Two status lamps sit under a circuit board, but their light must show in the front plate of the unit. Design the part that carries it there.

Heights are from the board's underside, depths from the plate's front. The lamps shine down at depth 13.5; leave 1.4 mm under the board for them. The window is a 5.2 mm hole, its centre 10.4 mm below the board, in a plate 1.2 mm thick. Steel sheets behind the plate have a 6 mm hole in line with it. The board is 1.6 mm thick, with two 2.2 mm holes in line with the lamps at depths 8.7 and 18.3, and 5 mm of free room above it. Fans start at depth 20.5. The part must be V-0 and withstand warm air. We need 4,000 a year.

The light has to turn through a right angle, so I mould a solid round rod of clear V-0 polycarbonate, 4.4 mm thick, with a bend of 6 mm radius on its axis. It starts 1.4 mm under the board and ends 0.5 mm behind the plate, in the steel's 6 mm hole with 0.8 mm all round. The plate's window is a little wider than the rod, so its whole end can be seen.

A thin bridge joins the rod to two feet that stand against the board. Their 2 mm pegs pass through it and are heat-staked to 4 mm heads, 0.75 mm high, so no screws are needed. The rear foot clears the fans by 0.6 mm.

Rod, bridge and feet all lie on one middle plane. Two polished mould halves part there without slides, and the gate goes on the rear foot, out of the light's path. Brightness is to be tested.

The model, in CadQuery:

```python
"""Light pipe. z = 0 is the board's underside. As moulded, each peg is longer by the volume of its head."""

import cadquery as cq

PLATE_T = 1.2
LAMP_Z = 27
PANEL_Z = 45
STANDOFF_H = 6
PCB_T = 1.6
BOARD_TOP = PANEL_Z - STANDOFF_H
BOARD_Z = BOARD_TOP - PCB_T
PIPE_D, PIPE_R, LED_Y, LED_GAP = 4.4, 6, 13.5, 1.4
PIPE_GAP = 0.5
PEG_D = 2
PEG_SPAN = 9.6
FOOT_D = 3.2
STAKE_D = 4
STAKE_H = 0.75
PEGS = [(0, LED_Y + side * PEG_SPAN / 2) for side in (-1, 1)]
staked = True

drop = LAMP_Z - BOARD_Z
path = (
    cq.Workplane("YZ")
    .moveTo(PLATE_T + PIPE_GAP, drop)
    .lineTo(LED_Y - PIPE_R, drop)
    .tangentArcPoint((LED_Y, drop + PIPE_R), relative=False)
    .lineTo(LED_Y, -LED_GAP)
)
pipe = (
    cq.Workplane("XZ", origin=(0, PLATE_T + PIPE_GAP, drop))
    .circle(PIPE_D / 2)
    .sweep(path)
)

# bridge with two feet, whose pegs are heat-staked over the board
bridge = (
    cq.Workplane("XZ", origin=(0, LED_Y, -LED_GAP - FOOT_D / 2))
    .circle(PEG_D / 2)
    .extrude(PEG_SPAN / 2, both=True)
)
feet = cq.Workplane("XY").pushPoints(PEGS).circle(FOOT_D / 2).extrude(-(LED_GAP + FOOT_D))
pegs = cq.Workplane("XY").pushPoints(PEGS).circle(PEG_D / 2).extrude(PCB_T)
head_d = STAKE_D if staked else PEG_D
heads = (
    cq.Workplane("XY")
    .workplane(offset=PCB_T)
    .pushPoints(PEGS)
    .circle(head_d / 2)
    .extrude(STAKE_H * (STAKE_D / head_d) ** 2)
)

result = pipe.union(bridge).union(feet).union(pegs).union(heads)
```
